Design the pin for a flap hinge that folds many times an hour in cement dust.

Measured from the outer end of the fixed barrel: its bore runs from 0 to 44 mm, there is a 2 mm gap, and the flap's barrel runs from 46 to 90 mm. On all but the middle one of a flap's five pins, the flap's barrel may lie up to 2 mm off either way, so retention starts at 92. On the middle pin of each flap sit two shims, 12.1 mm in bore, 18 mm outside and 1.5 mm thick, one at each end of the flap's barrel; they leave the flap 1 mm of play. Both bores are 12.5 mm; the barrels are 22 and 20 mm in outside diameter. Pins go in from the fixed end.

The worst pull across the gap is 1,460 N. The pin is greased at assembly. A dealer's mechanic should be able to change it on site with hand tools, and without damaging anything. There are ten in a machine: 1,200 a year.

A 12 mm pin leaves 0.5 mm in the bores for grease and for barrels that are slightly out of line. The pull shears it across the gap: 1,460 N on 113 mm² is 13 MPa. Wear matters more than strength, so it is C45 rather than mild steel.

One end has a head 16 mm in diameter and 3 mm thick. It bears on the fixed barrel's end and stays inside its 22 mm outline. At 92 mm a groove 9 mm in diameter and 1.3 wide takes a standard size 9 retaining clip, which comes off with a screwdriver. The groove lies outside both barrels, where the pin carries no load.

Beyond the groove are 3 mm of full diameter to back the clip, with a 1 mm chamfer to find the bores. The pin is turned from bright bar. Its slender end stands 96 mm out from the head, eight diameters, and would spring away from the tool, so the tailstock holds it. A flat end would give the tailstock's centre no seat, so this one has a 60° centre hole, drilled 2 mm and countersunk to 4.25 mm. The hole is 4.8 mm deep and reaches in under the groove, where it leaves 3.5 mm of steel all round.

CAD program (build123d, mm):

```python
"""Hinge pin."""

from build123d import *

KNUCKLE_L = 44
KNUCKLE_GAP = 2
PIN_D, PIN_HEAD_D, PIN_HEAD_L, PIN_TIP, CLIP = 12, 16, 3, 3, (9, 18.5, 1.1)
PIN_GRIP = 2 * (KNUCKLE_L + KNUCKLE_GAP)
PIN_CENTRE = (2, 4.25, 4.8)  # 60° centre hole for the tailstock: drill, countersink, depth to the point


def turned(*profile):
    """The body of revolution about z of a profile of (radius, z)."""
    with BuildPart() as part:
        with BuildSketch(Plane.XZ):
            Polygon(*profile, align=None)
        revolve(axis=Axis.Z)
    return part.part


PIN_GROOVE_W = CLIP[2] + 0.2
PIN_L = PIN_GRIP + PIN_GROOVE_W + PIN_TIP

# Groove for a DIN 6799 size 9 clip
r, head, groove = PIN_D / 2, PIN_HEAD_D / 2, CLIP[0] / 2
drill, mouth, depth = PIN_CENTRE[0] / 2, PIN_CENTRE[1] / 2, PIN_CENTRE[2]

result = turned((0, -PIN_HEAD_L), (head, -PIN_HEAD_L), (head, 0), (r, 0), (r, PIN_GRIP), (groove, PIN_GRIP), (groove, PIN_GRIP + PIN_GROOVE_W),
              (r, PIN_GRIP + PIN_GROOVE_W), (r, PIN_L - 1), (r - 1, PIN_L),
              (mouth, PIN_L), (drill, PIN_L - (mouth - drill) * 3 ** 0.5), (drill, PIN_L - depth + 0.6 * drill), (0, PIN_L - depth))
```
